Inside a robot's shoulder hub, a harness comes in along the joint's axis and turns off into the arm. It twists as the joint swings through 260°, and must never rub on the screws there.

Level 0 is the hub's floor; 0° points into the arm.
- Nine M12 cap screws stand on the floor on a 92 mm circle: heads 18 mm across and 12 high, in threes centred at 60°, 180° and 300°, 28° apart.
- The hub's mouth, through which the piece goes in, is 116 mm.
- A cap closes the mouth. Its spigot, 110 to 115.8 mm across, ends at level 27.
- Harness: 12 mm, in a loose greased sleeve that must slide and turn freely.
- 150 a year.

The piece has pockets below, a dish above and a cross hole, which would need a costly mould for 150 a year. Printed in PA12 it comes in one piece, and tumbling smooths it for the sliding sleeve.

A 2 mm deck lies 1 mm above the screw heads. In the middle it drops to a dish with a 1 mm floor, so the harness has depth to turn in. It leaves through a round eye of nearly 18 mm, which gives a 12 mm bundle room to twist. The edges it touches inside the guard are rounded 1.5 mm. If the deck and the floor ran out as far as the rim, most of the eye's outer end would have square edges, which would chafe the sleeve. So they stop 3 mm short, within the rim, and the rim alone forms that end. It is rounded 1.5 mm too; at the floor, which is 1.1 mm thick there, the curve runs out at the underside.

The eye points to 0°, into the wide gap between two screw groups. The solid part on both sides of it fits between the two neighbouring heads with 0.6 mm of play and stops the guard turning. The rim is 115.4 mm across and 27 mm high, so the cap's spigot holds it down without screws.

The model, in build123d:

```python
"""J2 hub guard."""

import math
from types import SimpleNamespace as Size
from build123d import *

LEAD_IN = 0.5
CAP_HEAD = {3: 5.5, 4: 7, 5: 8.5, 6: 10, 8: 13, 10: 16, 12: 18, 16: 24}  # ISO 4762
SHOULDER_MOTOR = Size(side=100, length=148, pilot=95, circle=115, screw=8, flange=12, bolt=25, shaft=16, reach=26, tap=5, rotor=56, kg=6.2)
J2_GEAR = Size(od=187, body=158, length=74, flange=(30, 52), case=(12, 173, 8, 35), carrier=130, out=(9, 92, 12, 35), bore=30, sun=24,
               motor=SHOULDER_MOTOR, face=103, offset=0, hub=30, draw=25, face_ring=50, ratio=153, kg=9.5)
GROUP_PITCH = 28  # the screws stand in threes, this many degrees apart
ARM = Size(face=-72, pad=-68, output=-74, back=-154, hub_back=-122, wall=8, edge=10, floors=(-92, -89), mouths=(116, 92), pads=(150, 110),
           hubs=(86, 68), flank=[(245, 53, 300), (610, 46, 300)], slope=(76, 190, 600, 728), core_holes=(280, 520), core_hole=50,
           lugs=[(100, 116, 26, 0), (80, 96, 22, 180)], lug_top=-58)
GUARD = Size(wall=2, skirt=1.2, rim=6, floor=1, eye=18, play=0.6, edge=1.5)
SHOULDER_CAP = [(146, 0), (146, 4), (120, 4), (70, 14), (25, 14), (25, 10), (66, 10), (110, 1), (110, -3), (115.8, -3), (115.8, 0)]
ADD = Mode.ADD
CUT = Mode.SUBTRACT
CENTRE = [(0, 0)]


def point(axis, level, spot=(0, 0)):
    """The point at that level along an axis; spot gives the other two coordinates, in the order x, y, z."""
    k = "XYZ".index(axis[-1])
    return Vector(*spot[:k], level, *spot[k:])


def on(way, level, spot=(0, 0), turn=0):
    """A place whose z points that way ("+X" to "-Z"), turned about it."""
    across = (0, 1, 0) if way[-1] == "X" else (1, 0, 0)
    return Plane(point(way, level, spot), across, point(way, -1 if way[0] == "-" else 1)).location * Rot(0, 0, turn)


def polar(radius, angle, about=(0, 0)):
    return about[0] + radius * math.cos(math.radians(angle)), about[1] + radius * math.sin(math.radians(angle))


def oblong(u0, u1, v0, v1, r):
    """A rectangle with round corners, as an outline: circles (u, v, r), anticlockwise, that tangents join."""
    return [(u1 - r, v0 + r, r), (u1 - r, v1 - r, r), (u0 + r, v1 - r, r), (u0 + r, v0 + r, r)]


def sketch(axis, level, outline, inset=0.0):
    """The face inside an outline, square to an axis."""
    circles = [(u, v, r - inset) for u, v, r in outline]
    if len(circles) == 1:
        return Face(Wire.make_circle(circles[0][2], Plane(on(axis, level, circles[0][:2], 45))))
    pairs = list(zip(circles, circles[1:] + circles[:1]))
    normals = [math.degrees(math.atan2(b[1] - a[1], b[0] - a[0]) - math.acos((a[2] - b[2]) / math.dist(a[:2], b[:2]))) for a, b in pairs]
    rim = lambda c, angle: point(axis, level, polar(c[2], angle, c[:2]))
    edges = []
    for k, (a, b) in enumerate(pairs):
        sweep_angle = (normals[k] - normals[k - 1]) % 360 - 360 * (a[2] < 0)
        if abs(a[2]) > 1e-6:
            edges.append(Edge.make_three_point_arc(*(rim(a, normals[k - 1] + sweep_angle * f) for f in (0, 0.5, 1))))
        edges.append(Edge.make_line(rim(a, normals[k]), rim(b, normals[k])))
    return Face(Wire(edges))


def prism(axis, outline, start, end, mode=ADD):
    extrude(sketch(axis, start, outline), amount=abs(end - start), dir=point(axis, end - start).normalized(), mode=mode)


def rod(axis, d, start, end, spots=CENTRE, mode=ADD):
    with Locations(*[on(axis, (start + end) / 2, spot, 30) for spot in spots]):
        Cylinder(d / 2, abs(end - start), mode=mode)


def bore(axis, d, start, end, spots=CENTRE):
    rod(axis, d, start, end, spots, CUT)


def broken(profile, edge=LEAD_IN):
    """A turned section with its square outside corners chamfered."""
    points, result = [Vector(d / 2, z) for d, z in profile], []
    sense = sum(a.cross(b).Z for a, b in zip(points, points[1:] + points[:1]))
    for k, here in enumerate(points):
        back, ahead = points[k - 1] - here, points[(k + 1) % len(points)] - here
        outside = abs(back.dot(ahead)) < 1e-6 and ahead.cross(back).Z * sense > 0
        square = edge and outside and here.X > 0 and min(back.length, ahead.length) > 2.2 * edge
        result += [here + back.normalized() * edge, here + ahead.normalized() * edge] if square else [here]
    return [(2 * p.X, p.Y) for p in result]


def turned(profile, edge=LEAD_IN, place=Location(), mode=ADD):
    """Revolves a section, given as (diameter, z), about the z of a place."""
    plane = Plane(place)
    section_face = Face(Wire.make_polygon([plane.from_local_coords((d / 2, 0, z)) for d, z in broken(profile, edge)]))
    revolve(section_face, Axis(plane.origin, plane.z_dir), mode=mode)


def sleeve(inside, outside, start, end):
    return [(outside, start), (outside, end), (inside, end), (inside, start)]


gear = J2_GEAR
mouth = ARM.mouths[0]
floor = ARM.floors[0]

g, (_, circle, d, _) = GUARD, gear.out
outer, inner, deck, top = mouth - g.play, circle - CAP_HEAD[d] - 2, d + 1 + g.wall, floor - ARM.hub_back + min(z for _, z in SHOULDER_CAP)
half = circle / 2 * math.sin(math.radians(60 - GROUP_PITCH)) - CAP_HEAD[d] / 2 - g.play
disc = outer - g.rim  # ends within the rim, so that the rim's rounding stays open at the eye's outer end
with BuildPart() as heads:
    turned(sleeve(inner, outer - 2 * g.skirt, 0, deck - g.wall), 0, Rot(0, 0, 90))
    prism("Z", oblong(0, outer, -half, half, 0), 0, deck, CUT)
with BuildPart() as guard:
    turned([(0, 0), (disc, 0), (disc, deck), (inner - 2 * g.wall, deck), (inner - 6 * g.wall, g.floor), (0, g.floor)], 0, Rot(0, 0, 90))
    prism("Z", oblong(0, outer, -g.eye / 2, g.eye / 2, 0), g.floor, deck, CUT)
    fillet(guard.edges().filter_by(lambda e: (e @ 0.5).Z > g.floor + 1 and math.hypot((e @ 0.5).X, (e @ 0.5).Y) < disc / 2 - 1), g.edge)
    with BuildPart():
        turned(sleeve(outer - 2 * g.rim, outer, -g.rim, top), 0, Rot(0, 0, 90))
        bore("X", g.eye - 0.2, 0, outer, [(0, g.floor + g.eye / 2)])
        fillet(edges().filter_by(GeomType.BSPLINE), g.edge)
        split(bisect_by=Plane.XY)
    add(heads.part, mode=CUT)

result = guard.part
```
